Power wires cross open space under the cold plate of an RF generator and need something to be tied to, so that they don't hang on their terminals.

- At the left the part meets the inner face of a 1.5 mm side wall. One countersunk M3 x 10 screw comes through it.
- At the right, 280.5 mm from that face, stands an aluminium block. It has a round socket facing the wall, 10.2 mm in bore and 4 mm deep, on the screw's axis. The block can't be passed or drilled through.
- The block is fixed before the wall goes on.
- Cable ties may grip anywhere along the length; a fitter pulls them with up to 50 N.
- 400 a year.

Only the wall end can take a screw, so the other end simply plugs into the block's socket. A round bar suits both the socket and cable ties, and has no edge to cut the wires. It is sawn from 10 mm 6061 stock.

At 284 mm long it enters the socket by 3.5 mm and leaves 0.5 mm at the bottom. The wall can therefore pull up tight against the bar's end without pushing on the block.

The left end is tapped M3, 10 mm deep, for the 8.5 mm of screw that passes the wall. Its mouth is countersunk to 4 mm. A 50 N pull at mid-length gives 50 × 284 / 4 = 3,550 N·mm, or 36 MPa in a 10 mm bar, and bends it by about 0.7 mm.

The part in build123d (millimetres):

```python
"""Short lacing bar, along x. The wall's inner face is at x = -221; x = 0 is the middle of the case."""

from build123d import *

UP = (0, 0, 1)
LEFT = (-1, 0, 0)
RIGHT = (1, 0, 0)
ON, UNDER = (Align.CENTER, Align.CENTER, Align.MIN), (Align.CENTER, Align.CENTER, Align.MAX)
PITCH = {3: 0.5, 4: 0.7, 5: 0.8, 6: 1}
WIDTH = 445
T = 1.5
INNER = WIDTH / 2 - T
LACING_D = 10
WATER_X = 147.5
PASSES = 6
TUBE_R = WATER_X / (PASSES - 1)
COUPLER = (108, 58, 39)
COUPLER_X = 3 * TUBE_R
LACING_SOCKET = (LACING_D + 0.2, 4)
WALL_TAP = (3, 10, 4)  # thread, depth, and the countersink that clears the screw's cone


def at(point, way=UP):
    return Plane(point, z_dir=way).location


def pegs(points, way, d, height):
    with Locations(*[at(p, way) for p in points]):
        Cylinder(d / 2, height, align=ON)


def holes(points, way, d, depth):
    with Locations(*[at(p, way) for p in points]):
        Cylinder(d / 2, depth, align=UNDER, mode=Mode.SUBTRACT)


def tapped(points, way, d, depth, mouth=0):
    holes(points, way, d, depth)
    holes(points, way, d - PITCH[d], depth + 3 * PITCH[d])
    if mouth:
        with Locations(*[at(p, way) for p in points]):
            CounterSinkHole(d / 2, mouth / 2, depth, 90)


with BuildPart() as bar:
    pegs([(-INNER, 0, 0)], RIGHT, LACING_D, INNER + COUPLER_X - COUPLER[1] / 2 + LACING_SOCKET[1] - 0.5)
    tapped([(-INNER, 0, 0)], LEFT, *WALL_TAP)

result = bar.part
```
